A subsea servo's cable leaves through an aluminium flange. We want a flexible part that seals the place where the cable comes out and spares it a sharp bend there.

Distances are outward from the flange's mounting face. The flange has a neck, Ø8.4, from 2.0 to 7.5, with a groove Ø7.8 between 4.5 and 6.0. Round the neck's foot is a recess, Ø11, with its floor at 2.0 and its rim at 3.0. The cable, Ø6 with a polyurethane jacket, comes out of the neck's end and is already potted in it. Two screw heads, Ø5.5, stand 10 mm either side of the axis and need a key from outside.

Nothing may reach beyond 22 mm. It works in salt water at 0 to 35 °C, down to 500 m. 600 a year.

Water must not creep along the jacket, so the sleeve should become one with it. TPU, injected hot, fuses with polyurethane. The potted flange and its cable stand in the mould as the insert.

On aluminium the TPU cannot fuse, so it fills the neck's groove and is locked there. The groove holds the sleeve but does not seal it: with the groove alone, at 500 m the sea, at 50 bar, could creep between TPU and neck to the potting and the jacket's end. So before moulding, the neck and the recess are cleaned and coated with a primer that bonds TPU to aluminium, and this bond is the seal along the neck. The sleeve starts on the recess's floor at 2.0 and covers the whole neck, 1.3 thick in the recess and 0.9 at the root, where it leaves the flange's face.

From 7.5 to 14.0 it grips 6.5 mm of jacket, under a wall of about 1.9. That stretch is the seal along the jacket, and it also spreads a bend beyond the neck's hard edge. A 1 mm chamfer thins the end.

Outside it tapers from 10.2 at the flange's face to 9.6. The root stays 2 mm clear of the screw heads, so a key still fits. One small mould is enough for 600 a year.

The sleeve's foot is Ø11 from 2.0 to 3.0, so that it fills the recess and the mould closes on the flange's flat face. A foot of only 10.2 would leave a ring 0.4 wide and 1 deep open in the recess. The mould would need a lip that thin there, and its halves could not part sideways from the cable with the lip caught in the recess.

The part in FreeCAD (millimetres):

```python
"""Cable sleeve. Moulded over the flange's neck and the cable, so that it fuses with the polyurethane jacket; z = 0 is the flange's mounting face, and Z points out along the cable."""

import FreeCAD as App
import Part
from FreeCAD import Vector

FLANGE_THICKNESS = 3
SLEEVE_ROOT_D, SLEEVE_END_D, SLEEVE_END, SLEEVE_CHAMFER, CABLE_D = 10.2, 9.6, 14, 1, 6
SLEEVE_SEAT_D, SLEEVE_SEAT = 11, 1  # the flange's recess, which the sleeve's foot fills, so that the mould closes on a flat face
FLANGE_NECK_D = 8.4
FLANGE_NECK_END = 7.5
ANCHOR_D, ANCHOR_FROM, ANCHOR_WIDTH = 7.8, 4.5, 1.5


def half_section(*points):
    """The half section of a round piece, from (diameter, z) corners."""
    corners = [Vector(d / 2, 0, z) for d, z in points]
    return Part.Face(Part.makePolygon(corners + corners[:1]))


def flange_neck():
    """(diameter, z) corners of the neck from the floor of the sleeve's seat, with the groove that anchors the sleeve."""
    d, anchor_end = FLANGE_NECK_D, ANCHOR_FROM + ANCHOR_WIDTH
    return [(d, FLANGE_THICKNESS - SLEEVE_SEAT), (d, ANCHOR_FROM), (ANCHOR_D, ANCHOR_FROM), (ANCHOR_D, anchor_end), (d, anchor_end), (d, FLANGE_NECK_END)]


# The flange's neck and recess are cleaned and primed before moulding, so that the TPU bonds to the aluminium
sleeve = half_section(
    *flange_neck(), (CABLE_D, FLANGE_NECK_END), (CABLE_D, SLEEVE_END), (SLEEVE_END_D - 2 * SLEEVE_CHAMFER, SLEEVE_END),
    (SLEEVE_END_D, SLEEVE_END - SLEEVE_CHAMFER), (SLEEVE_ROOT_D, FLANGE_THICKNESS),
    (SLEEVE_SEAT_D, FLANGE_THICKNESS), (SLEEVE_SEAT_D, FLANGE_THICKNESS - SLEEVE_SEAT)).revolve(Vector(0, 0, 0), Vector(0, 0, 1), 360)

result = sleeve
Part.show(result)
```
